Blood must not drip from a tube-piercing cannula while the nurse changes tubes. Design the elastic cover that closes it, opens as a tube is pushed on, and closes again by itself, several times over.

Datum: the shoulder on the adapter where the cover's mouth rests.
- Adapter stub: 2.4 mm across to 1 mm, then a barb of 2.65 mm that narrows to 2.4 mm at 2 mm. The cover holds and seals here by stretch alone, 10 to 30%.
- Cannula: 0.9 mm across, point at 17 mm.
- Tube: its septum lies in a hollow 6 mm across. When home it stands at 7 mm, so the cover must fit between there and the barb.
- The holder's 5.5 mm thread, pitch 1.5, passes over the mouth end at assembly.

Septum friction holds the tube with only about 4 N, so the cover must push back with clearly less. No natural latex. Ethylene oxide once. 20 million a year.

Low push-back decides the wall. At 0.4 mm the sleeve folds like a concertina in the 5 mm between barb and septum. I estimate about 2 N when home, half the septum's friction; a test with real tubes must confirm it.

Silicone is free of latex, springs back, and fills a wall this thin. The part is pressed and cured over a pin, parted at the mouth's end face.

The bore is 2.1 at the foot, stretched 14% by the stub and 26% by the barb. There the outside is thickened to 3.3 as a cuff, for grip. Beyond it the sleeve narrows from 2.9 to 2.4 outside, which leaves 0.35 a side round the cannula at the tip and lets the part strip off its pin.

It is 18.5 long with a 1 mm crown. The crown's rounded inside lies about 0.4 ahead of the point, so the valve stays whole until a tube presses on it. The thicker crown gives the slit faces that close on each other.

CAD program (CadQuery, mm):

```python
"""Valve sleeve."""

import cadquery as cq

BOSS_L = 4.5
THREAD_PITCH = 1.5
THREAD_STARTS = 2
THREAD_TURNS = 1.5
THREAD_LEAD = THREAD_PITCH * THREAD_STARTS
STUB_L = 2
STUB_Z = THREAD_LEAD * THREAD_TURNS - BOSS_L
STUB_END = STUB_Z + STUB_L
SLEEVE_END, SLEEVE_D, SLEEVE_TIP_D, CUFF_D = 18.5, 2.9, 2.4, 3.3
SLEEVE_WALL, SLEEVE_CROWN = 0.4, 1  # thin, so that it folds like a concertina


def turned(*profile):
    """A solid of revolution. A corner is (radius, place along the axis), and a third number rounds it."""
    corners = [(r, s) for r, s, *_ in profile]
    half = cq.Sketch().polygon(corners + corners[:1])
    for (r, s), (_, _, *radius) in zip(corners, profile):
        if radius:
            half = half.reset().vertices(cq.selectors.NearestToPointSelector((r, s, 0))).fillet(*radius)
    return cq.Workplane("XZ").placeSketch(half.reset()).revolve(360, (0, 0, 0), (0, 1, 0))


def sleeve_room():
    foot, tip = SLEEVE_D / 2 - SLEEVE_WALL, SLEEVE_TIP_D / 2 - SLEEVE_WALL
    return turned((0, STUB_Z), (foot, STUB_Z), (foot, STUB_END), (tip, SLEEVE_END - SLEEVE_CROWN, 0.9 * tip), (0, SLEEVE_END - SLEEVE_CROWN))


sleeve = turned((0, STUB_Z), (CUFF_D / 2, STUB_Z), (CUFF_D / 2, STUB_END - SLEEVE_WALL), (SLEEVE_D / 2, STUB_END),
                (SLEEVE_TIP_D / 2, SLEEVE_END, 0.45 * SLEEVE_TIP_D), (0, SLEEVE_END)).cut(sleeve_room())

result = sleeve
```
